Design the hinged end of a bite indicator's arm. With the arm level and all sizes taken from the pivot axis, a fixed eye 10 mm wide and 13 mm across sits on a 4.4 mm shouldered pin. The eye's stop faces meet this part on a flat 2.2 mm behind the axis at 50° up, and on a flat 3.7 mm below it at 55° down. The arm is a 3 mm tube, 19.3 mm below the axis, ending directly under it, with a notch 1 mm wide and 2 mm long in its side towards the nut that must set its angle. A 1.6 mm lead leaves the tube rearward in a 2.4 mm rubber sleeve. The pin's shoulder is 14.5 mm long and takes an M3 nut, 5.5 mm across flats and 2.4 mm thick, which must turn with this part and not squeeze it. The arm brings 1.06 N·m, also against the stops, in rain; 20,000 a year.

Two 2 mm cheeks, 10.4 mm apart, straddle the eye with 0.4 mm of play. They draw in to a round foot about the arm. The material is PA6-GF30, moulded with its parting in the middle plane. One slide from the front forms the gap, the window and the arm's socket, so the gap and the window taper along the arm.

The socket is 3.2 mm wide, which leaves 0.1 mm of glue round the tube. A 0.95 mm key at its bottom enters the tube's notch, and a 2.4 mm hole behind it takes the lead's sleeve.

A solid rib between the cheeks forms both stops. At the lower one the contact is about 3.8 mm from the axis: 1,060 / 3.8 = 280 N, over 31 mm², or 9 MPa.

The nut lies in a hexagon pocket in a boss on the far cheek. From the near cheek to the pocket's floor is 14.1 mm, so the nut locks on the 14.5 mm shoulder and leaves the plastic free.

CAD program (CadQuery, mm):

```python
"""Fork. x runs rearward from the pivot axis, z up from the arm's axis, 19.3 below the pivot; the nut is at +y."""

import cadquery as cq
import math

DRAFT, CORE_DRAFT = 1, 0.7
BOND = 0.1  # glue line of bonded seats
EDGE = 0.3  # the key is this much shorter than the notch, and the nut's boss runs this far past the pocket's floor
PIVOT_BORE = 4.5
PIVOT_Z, CHEEK_R, FORK_W, FORK_GAP = 19.3, 6.8, 14.4, 10.4
FORK_TOE, FORK_BOTTOM, CHEEK_ARC = (-12, -2), -3.1, (-13, 213)
FORK_WAIST_Z, FORK_FOOT_R, FOOT_ARC = 15, 3.4, (-148, 116)
RIB_TOP, RIB_T, CORE_W, CORE_END, SOCKET_BOSS_R = 11.2, 2, (8, 5), 1.4, 4.6
STOP_X, STOP_DROP = 2.2, 3.7  # the stop rib's corner, from the pivot
MOUTH_X, MOUTH_D, MOUTH_SLANT = -10.4, 5, 45  # the socket's countersink
NUT_AF, NUT_T, NUT_Y, NUT_BOSS_D = 5.5, 2.4, 6.9, 9.2  # ISO 4032 M3
ARM_D = 3
ARM_END = 0
KEY_W = 1
KEY_L = 2
KEY_PLAY = 0.05
SEAL_D = 2.4
ARM_Z = 18.5


def arc_points(centre, radius, start, size):
    """The start, middle and end of an arc, from its start angle and its size."""
    angles = [math.radians(start + size * t) for t in (0, 0.5, 1)]
    return [(centre[0] + radius * math.cos(a), centre[1] + radius * math.sin(a)) for a in angles]


def heading(angle):
    """The direction of a counterclockwise arc at an angle."""
    return -math.sin(math.radians(angle)), math.cos(math.radians(angle))


def side_plane(y):
    """The workplane at y about the pivot, with its normal toward -y."""
    return cq.Workplane("XZ", origin=(0, y, PIVOT_Z))


def drafted_half(outline, length):
    """The loft from an outline to its inset by the draft, length along the normal."""
    base = outline.val()
    inset = base.offset2D(-abs(length) * math.tan(math.radians(DRAFT)), "intersection")[0]
    end = inset.moved(cq.Location(outline.plane.zDir * length))
    return cq.Workplane(obj=cq.Solid.makeLoft([base, end]))


def fork_cores(front):
    """The fork's hollows that draw along the arm, from x = front."""
    grow = -front * math.tan(math.radians(CORE_DRAFT))
    # Gap between the cheeks, less the stop rib
    gap = (
        cq.Workplane("YZ", origin=(front, 0, 0))
        .center(0, RIB_TOP - grow + PIVOT_Z / 2)
        .rect(FORK_GAP + 2 * grow, PIVOT_Z)
        .extrude(CHEEK_R + 1 - front, taper=CORE_DRAFT)
    )
    stop = (
        cq.Workplane("XY")
        .box(CHEEK_R, FORK_W, PIVOT_Z - STOP_DROP, centered=(False, True, False))
        .translate((STOP_X, 0, 0))
    )
    # Window under the cross rib
    (wide, narrow), high = CORE_W, RIB_TOP - RIB_T
    outline = (
        cq.Sketch()
        .polygon([(-narrow / 2, 3), (narrow / 2, 3), (wide / 2, high), (-wide / 2, high), (-narrow / 2, 3)])
        .circle(SOCKET_BOSS_R, mode="s")
        .vertices()
        .fillet(0.5)
    )
    window = (
        cq.Workplane("YZ", origin=(front, 0, 0))
        .placeSketch(outline)
        .extrude(CORE_END - front, taper=CORE_DRAFT)
    )
    # Arm socket with its countersunk mouth and its key, and the lead's exit
    slant = math.radians(MOUTH_SLANT)
    rims = []
    for depth, d in ((0, MOUTH_D), (1, ARM_D - 2 * BOND)):
        plane = cq.Plane(
            origin=(MOUTH_X + 2 * depth - 0.5, 0, 0),
            xDir=(math.cos(slant), 0, math.sin(slant)),
            normal=(-math.sin(slant), 0, math.cos(slant)),
        )
        rims.append(cq.Workplane(plane).ellipse(d / 2 * math.sqrt(2), d / 2).val())
    mouth = cq.Workplane(obj=cq.Solid.makeLoft(rims))
    socket = cq.Workplane("YZ", origin=(front, 0, 0)).circle(ARM_D / 2 + BOND).extrude(ARM_END - front)
    key = (
        cq.Workplane("XY")
        .box(KEY_L - EDGE, ARM_D / 2, KEY_W - KEY_PLAY, centered=(False, True, True))
        .translate((ARM_END - KEY_L + EDGE, ARM_D / 2, 0))
    )
    lead = cq.Workplane("YZ", origin=(ARM_END - CHEEK_R, 0, 0)).circle(SEAL_D / 2).extrude(2 * CHEEK_R)
    return gap.cut(stop).union(window).union(mouth).union(socket).cut(key).union(lead)


cheek = arc_points((0, PIVOT_Z), CHEEK_R, *CHEEK_ARC)
dx, dz = heading(CHEEK_ARC[0])
side_view = (
    cq.Workplane("XZ")
    .moveTo(*cheek[0])
    .threePointArc(cheek[1], cheek[2])
    .tangentArcPoint(FORK_TOE, relative=False)
    .lineTo(FORK_TOE[0], -ARM_Z)
    .lineTo(cheek[0][0] - dx * 2 * ARM_Z, cheek[0][1] - dz * 2 * ARM_Z)
    .close()
)
half_w = FORK_W / 2 + 0.5
fork = drafted_half(side_view, half_w).union(drafted_half(side_view, -half_w))

# The cheeks draw in to a round foot about the arm
foot = arc_points((0, FORK_BOTTOM + FORK_FOOT_R), FORK_FOOT_R, *FOOT_ARC)
front_view = (
    cq.Workplane("YZ", origin=(-PIVOT_Z, 0, 0))
    .moveTo(*foot[0])
    .threePointArc(foot[1], foot[2])
    .spline([(FORK_W / 2, FORK_WAIST_Z)], tangents=[heading(sum(FOOT_ARC)), (0, 1)], includeCurrent=True)
    .lineTo(FORK_W / 2, 2 * PIVOT_Z)
    .lineTo(-FORK_W / 2, 2 * PIVOT_Z)
    .lineTo(-FORK_W / 2, FORK_WAIST_Z)
    .spline([foot[0]], tangents=[(0, -1), heading(FOOT_ARC[0])], includeCurrent=True)
    .close()
    .extrude(2 * PIVOT_Z)
)
fork = fork.intersect(front_view)

# Round the outline of both sides, but not the parting line or the edges that cross to it
fork = (
    fork.edges("not |X")
    .filter(
        lambda e: all(
            abs(p.y) > 0.001 or p.z < FORK_BOTTOM + 0.01 for p in (e.startPoint(), e.endPoint())
        )
    )
    .fillet(0.5)
)
fork = fork.cut(fork_cores(FORK_TOE[0] - 1))

# Pivot holes; the nut's boss and pocket
boss = side_plane(NUT_Y + NUT_T).circle(NUT_BOSS_D / 2).extrude(NUT_T + EDGE, taper=-5)
nut_corners = (NUT_AF + 2 * 0.08) / math.cos(math.radians(30))
pocket = side_plane(NUT_Y).polygon(6, nut_corners).extrude(-NUT_T)
pivot = side_plane(FORK_W).circle(PIVOT_BORE / 2).extrude(2 * FORK_W)
fork = fork.union(boss).cut(pocket).cut(pivot)

result = fork
```
